A robot's plastic door leaf can't carry its hinge pins itself. Design the piece at the leaf's lower end that holds them. The right-hand leaf uses the same piece turned over, which makes 6,000 a year.

Datum is the arm's pin; x runs to the rear, y towards the middle of the robot. The link's pin is at (16, 90). Both pins are steel, 5.95 mm, with a knurl of 6.15 over 3 mm under the head, and must sit fast in your part. The leaf offers a 1.6 mm plastic ledge with 3.4 mm holes at (−62, 96), (−59, 31), (−44, −24) and (−3, −69); screws come from the ledge's side.

Leaf and fittings weigh about 1 kg, shared with a second piece at the top. The arm pulls with up to 32 N in the plane. Keep it light, as it swings with the door.

All interfaces lie in one plane, so this is a flat plate: 3 mm 5052-H32, laser cut, with the holes drilled and tapped. Three millimetres match the pins' knurl and give an M3 thread six turns, so no nuts are needed behind the ledge.

The outline runs 5 mm outside the four screws and wraps the two pins, with 10 mm from the arm pin's centre to the rear edge. The pin holes are 6 mm, reamed H7. The 6.15 knurl would bite in a 5.9 mm hole too, but the plain 5.95 mm shank has to go through first and would be 0.05 mm too thick for it: it would be forced through and scored where the hinge turns on it. At 6 mm the shank passes freely and the knurl still bites by about 0.15 mm. The four screw holes are tapped M3.

A window of 37 × 90 mm takes out 37 × 90 × 3 mm³, about 27 g. It stays 11 mm from the nearest screw's centre and from the arm pin's, and leaves a rail about 10.5 mm wide on the side towards the robot's middle. The holes go straight through, so the plate works either way up.

CAD program (FreeCAD, mm):

```python
"""Upper bottom hinge plate, as it lies in the left leaf.

Drawn from the robot's origin, not from the arm's pin, which is at (-170, -116) here; z = 0 is the middle of the sheet.
"""

import FreeCAD as App
import Part
from FreeCAD import Vector

ARM_PIN_AT = (-170, 116)
LINK_PIN_AT = (-154, 26)
HINGE_T = 3
HINGE_LAP = 5
HINGE_RIM = 11
LEDGE_SCREWS = [(-232, 20), (-229, 85), (-214, 140), (-173, 185)]  # x, distance from the middle
PIN_HOLE = 6  # reamed H7: the pin's 5.95 shank passes freely, and its 6.15 knurl bites

bottom = -HINGE_T / 2


def hole(x, y, diameter):
    return Part.makeCylinder(diameter / 2, HINGE_T, Vector(x, y, bottom))


screws = [(x, -y) for x, y in LEDGE_SCREWS]
(arm_x, arm_y), (link_x, link_y) = [(x, -y) for x, y in (ARM_PIN_AT, LINK_PIN_AT)]

corners = screws + [(arm_x + HINGE_LAP, arm_y), (link_x + HINGE_LAP, link_y + HINGE_LAP)]
points = [Vector(x, y, bottom) for x, y in corners]
outline = Part.Face(Part.makePolygon(points + points[:1])).makeOffset2D(HINGE_LAP)
plate = outline.extrude(Vector(0, 0, HINGE_T))

# a window lightens the deep plates
front, rear = screws[1][0] + HINGE_RIM, arm_x - HINGE_RIM
window = Part.makeBox(rear - front, link_y - arm_y, HINGE_T, Vector(front, arm_y, bottom))
window = window.makeFillet(HINGE_LAP, [e for e in window.Edges if e.BoundBox.ZLength > HINGE_T / 2])

holes = [hole(x, y, 3) for x, y in screws]
holes += [hole(x, y, PIN_HOLE) for x, y in ((arm_x, arm_y), (link_x, link_y))]

result = plate.cut([window] + holes)
Part.show(result)
```
